- Selects one of three metering modes on a camera finder, by thumb, at 1 to 4 N on the rim.
- Heights in mm from the floor of its well.
- Well: 21 across, in a platform whose top is 3.3 up; the right flank is open to the thumb. A pointer lies to the left.
- Bearing: 7.3 bore, inside a collar 9.4 across that rises 1.4 and ends 2 below the floor.
- Two stops, 1.4 high and within 6.1 of the axis, let an arm 1.6 wide swing 20° each way from the rear.
- Click: a 2 mm ball, 7 from the axis toward the front, pushed up with 2 to 3 N.
- Below the bearing: a 0.8 retainer, then a 0.15 contact spring that must turn with the dial. Both have a 1.9 centre hole and two 1.2 holes, 5.5 apart, left and right of it at the middle setting. A 1.7 x 4.5 thread-forming screw holds them from below.
- 10,000 a year; hands, sweat, bags.

Three settings 20 degrees apart must feel distinct. Under the dial a ring of 7 mm radius has three notches with 30 degree flanks, 0.7 mm deep. The flanks of neighbouring notches meet in a crest, so the ball can't rest between settings. At 3 N, with some friction, the torque is about 3 x tan 36° x 7 = 15 mN m, or 1.5 N at the rim.

The dial is 20.4 mm across and 4 mm high, with 56 teeth for grip. It is moulded in ABS and cored on both sides of the ring, which leaves a 1.3 mm face. Teeth, notches and hub all lie along the pull, so the mould needs no slides.

A 7 mm hub turns in the bearing. Two 1 mm pegs on its end drive the contact spring, and a central hole takes a thread-forming screw. A lug 1.6 mm wide meets the stops. Three ticks face the pointer.

CAD program (CadQuery, mm):

```python
"""Mode dial. z = 0 is the underside of its rim, 0.2 above the floor of the well; DIAL_Z and HUB_Z count from the finder's own zero."""

from math import cos, pi, radians, sin, tan
import cadquery as cq

DRAFT = 0.5
PILOT = 1.35
PLAY = 0.1
DIAL_D = 20.4
DIAL_Z = 45.2
DIAL_H = 4
TEETH = 56
TOOTH = 0.4
TICK_W = 0.5
TICK_DEEP = 0.2
MODE_CLICKS = 3
MODE_STEP = 20
HUB_D, HUB_Z, KEY_X, KEY_D = 7, 43, 2.75, 1
CLICK_R = 7
CLICK_FLANK = 30
RETAINER_T = 0.8
BEARING_D = 9.4
LUG_W = 1.6
RING_W = 1.2
WIPER_T = 0.15
CLICK_HALF = CLICK_R * tan(radians(MODE_STEP / 2))  # the flanks of two notches meet in a crest
CLICK_DEEP = CLICK_HALF * tan(radians(CLICK_FLANK))


def slope(angle):
    return tan(radians(angle))


def level(z):
    return cq.Workplane("XY", origin=(0, 0, z))


def toothed(radius):
    points = []
    for k in range(2 * TEETH):
        d, a = radius - TOOTH * (k % 2), k * pi / TEETH
        points.append((d * cos(a), d * sin(a)))
    return points


def settings(clicks, step):
    return [(k - (clicks - 1) / 2) * step for k in range(clicks)]


index = 180
angles = settings(MODE_CLICKS, MODE_STEP)

r, roof = DIAL_D / 2, DIAL_H - 1.3
knob = (
    cq.Workplane("XY")
    .polyline(toothed(r)).close()
    .workplane(offset=DIAL_H)
    .polyline(toothed(r - DIAL_H * slope(2 * DRAFT))).close()
    .loft(ruled=True)
)
bevel = (
    cq.Workplane("XZ")
    .polyline([(r - 0.7, DIAL_H), (r + 0.3, DIAL_H - 0.8), (r + 0.3, DIAL_H)]).close()
    .revolve(360, (0, 0, 0), (0, 1, 0))
)
knob = knob.cut(bevel)

# Coring inside and outside the click ring
knob = knob.cut(level(0).circle(CLICK_R - RING_W / 2).extrude(roof))
knob = knob.cut(level(0).circle(r - 1.5).circle(CLICK_R + RING_W / 2).extrude(roof))

length = 2.2
ticks = (
    level(DIAL_H)
    .polarArray(r - 1 - length / 2, index + angles[0], angles[-1] - angles[0], MODE_CLICKS)
    .rect(length, TICK_W)
    .extrude(-TICK_DEEP)
)
knob = knob.cut(ticks)

# Click notches
notch = (
    cq.Workplane("XZ", origin=(0, 1 - CLICK_R, 0))
    .polyline([(-CLICK_HALF, 0), (CLICK_HALF, 0), (0, CLICK_DEEP)]).close()
    .extrude(2)
)
for angle in angles:
    knob = knob.cut(notch.rotate((0, 0, 0), (0, 0, 1), angle))

# Stop lug, hub, keys for the wiper and screw hole
lug_y = BEARING_D / 2 + 2 * PLAY
lug = level(0).center(0, (lug_y + CLICK_R) / 2).rect(LUG_W, CLICK_R - lug_y).extrude(roof)
hub = level(HUB_Z - DIAL_Z).circle(HUB_D / 2).extrude(DIAL_Z + roof - HUB_Z, taper=-0.6)
keys = (
    level(HUB_Z - DIAL_Z)
    .pushPoints([(-KEY_X, 0), (KEY_X, 0)])
    .circle(KEY_D / 2)
    .extrude(-RETAINER_T - WIPER_T)
)
screw = level(HUB_Z - DIAL_Z).circle(PILOT / 2).extrude(4.1)

result = knob.union(lug).union(hub).union(keys).cut(screw)
```
